- Holds one side of a 120 mm fan on a stack of thin fins, and lets the user take it off by hand. The same part, turned over, serves the other side.
- Datum: centre of the fan's rear face; x sideways, y toward the fins, z up.
- Fan: 120 square, holes at x = 52.5, z = ±52.5. Its 4.8 mm screws come from the fins' side, with heads 7 across and 1.5 high.
- Fins: front face at y = 4, side at x = 57.5. A groove runs up the side from y = 16.5 to 21.5, 2.5 deep.
- Two rubber blocks, 5 x 10 and 2.5 thick, go between bracket and fins and push them apart with 9 N each.
- Load: 30 N forward on the fan, shared by two brackets.
- Nothing may stand out past x = 62.
- 200,000 a year.

The part must spring open and snap back, and its shape turns a corner, so it is moulded in ABS, 2 thick, as an angle. One slide forms the fan's seat and the screw holes.

A strip lies behind the fan, with two ears for the screws and rubber blocks. It leaves 2 mm to the fins, so the 2.5 blocks are squeezed by 0.5 and the 1.5 screw heads stay clear. The screw slots are 5.4 along the bracket but only 4.9 across, so the screws set how far the claws reach in.

The leg runs along the fins' side, 0.5 clear of them. Two claws, 9 wide, at z = ±40 bite 1.2 into the groove. Their wedge noses spread the leg as the fan is pushed on; over 14.5 mm that strains it at most 1.7%. Each claw holds (36 + 30) / 4 = 16.5 N, about 7 MPa at its 2 x 9 root. The leg also has two long slots and a round hole.

CAD program (FreeCAD, mm):

```python
"""Fan bracket."""

import FreeCAD as App
import Part
from FreeCAD import Vector

SIDES = (1, -1)
STACK_W = 115
GROOVE_TO = 10
FAN = 120
FAN_HOLES = 105
FAN_Y = -26.5
BRACKET_T, BRACKET_L, BRACKET_LEG, BRACKET_STRIP = 2, 111, 12.5, 5
STRIP_DRAFT = 0.06
EAR_L, EAR_FROM, EAR_TO = 12, 34, 57
EAR_SLOT = (5.4, 4.9)  # free along the bracket and close across it, so the screws set the claws' span
CLAW_Z, CLAW_W, CLAW_L, CLAW_BITE = 40, 9, 21, 1.2
SLOT_Z, SLOT_L, SLOT_W, SLOT_Y = 21.5, 26, 5.5, 6.5
EYE_D, EYE_Y = 4.4, 8

outer, inner = FAN / 2, FAN / 2 - BRACKET_T
catch, flank = -GROOVE_TO - FAN_Y, STACK_W / 2
barb = flank - CLAW_BITE


def prism(points, z, height):
    """Extrude an XY outline upwards from z."""
    corners = [Vector(x, y, z) for x, y in points]
    face = Part.Face(Part.makePolygon(corners + corners[:1]))
    return face.extrude(Vector(0, 0, height))


def ear_slot(x, z):
    """Screw slot through an ear, long in Z."""
    length, width = EAR_SLOT
    r, h = width / 2, (length - width) / 2
    a, b = Vector(x + r, 0, z - h), Vector(x + r, 0, z + h)
    c, d = Vector(x - r, 0, z + h), Vector(x - r, 0, z - h)
    wire = Part.Wire([
        Part.LineSegment(a, b).toShape(),
        Part.Arc(b, Vector(x, 0, z + h + r), c).toShape(),
        Part.LineSegment(c, d).toShape(),
        Part.Arc(d, Vector(x, 0, z - h - r), a).toShape(),
    ])
    return Part.Face(wire).extrude(Vector(0, BRACKET_T + 0.1, 0))


# the strip behind the fan, with two ears that each take a screw and a damper
plate = Part.makeBox(
    BRACKET_STRIP, BRACKET_T + 0.1, BRACKET_L,
    Vector(outer - BRACKET_STRIP, 0, -BRACKET_L / 2),
)
for side in SIDES:
    ear = Part.makeBox(
        EAR_L, BRACKET_T + 0.1, EAR_TO - EAR_FROM,
        Vector(outer - EAR_L, 0, EAR_FROM if side > 0 else -EAR_TO),
    )
    corners = [
        e for e in ear.Edges
        if e.BoundBox.XMax < outer - EAR_L + 0.01 and e.BoundBox.YLength > 1
    ]
    plate = plate.fuse(ear.makeFillet(4, corners))
for side in SIDES:
    plate = plate.cut(ear_slot(FAN_HOLES / 2, side * FAN_HOLES / 2))

# draft behind the strip
draft = prism([
    (inner, BRACKET_T + STRIP_DRAFT),
    (inner, BRACKET_LEG),
    (outer - EAR_L, BRACKET_LEG),
    (outer - EAR_L, BRACKET_T - STRIP_DRAFT),
], -FAN, 2 * FAN)

leg = Part.makeBox(BRACKET_T, BRACKET_LEG, BRACKET_L, Vector(inner, 0, -BRACKET_L / 2))
leg = leg.cut(Part.makeCylinder(EYE_D / 2, BRACKET_T, Vector(inner, EYE_Y, 0), Vector(1, 0, 0)))
for side in SIDES:
    slot = Part.makeBox(
        BRACKET_T, SLOT_W, SLOT_L,
        Vector(inner, SLOT_Y - SLOT_W / 2, side * SLOT_Z - SLOT_L / 2),
    )
    leg = leg.cut(slot.makeFillet(0.6, [e for e in slot.Edges if e.BoundBox.XLength > 1]))

bracket = plate.cut(draft).fuse(leg)
for side in SIDES:
    claw = prism([
        (outer, BRACKET_LEG),
        (outer, CLAW_L),
        (outer - 0.8, CLAW_L),
        (flank + 0.5, CLAW_L - 0.8),
        (barb, catch + 0.4),
        (barb, catch),
        (flank, catch),
        (flank, catch - 2),
        (inner, BRACKET_LEG),
    ], side * CLAW_Z - CLAW_W / 2, CLAW_W)
    bracket = bracket.fuse(claw)
bracket = bracket.removeSplitter()

heel = [
    e for e in bracket.Edges
    if e.BoundBox.XMin > outer - 0.01 and e.BoundBox.YMax < 0.01
]
result = bracket.makeFillet(1, heel)
Part.show(result)
```
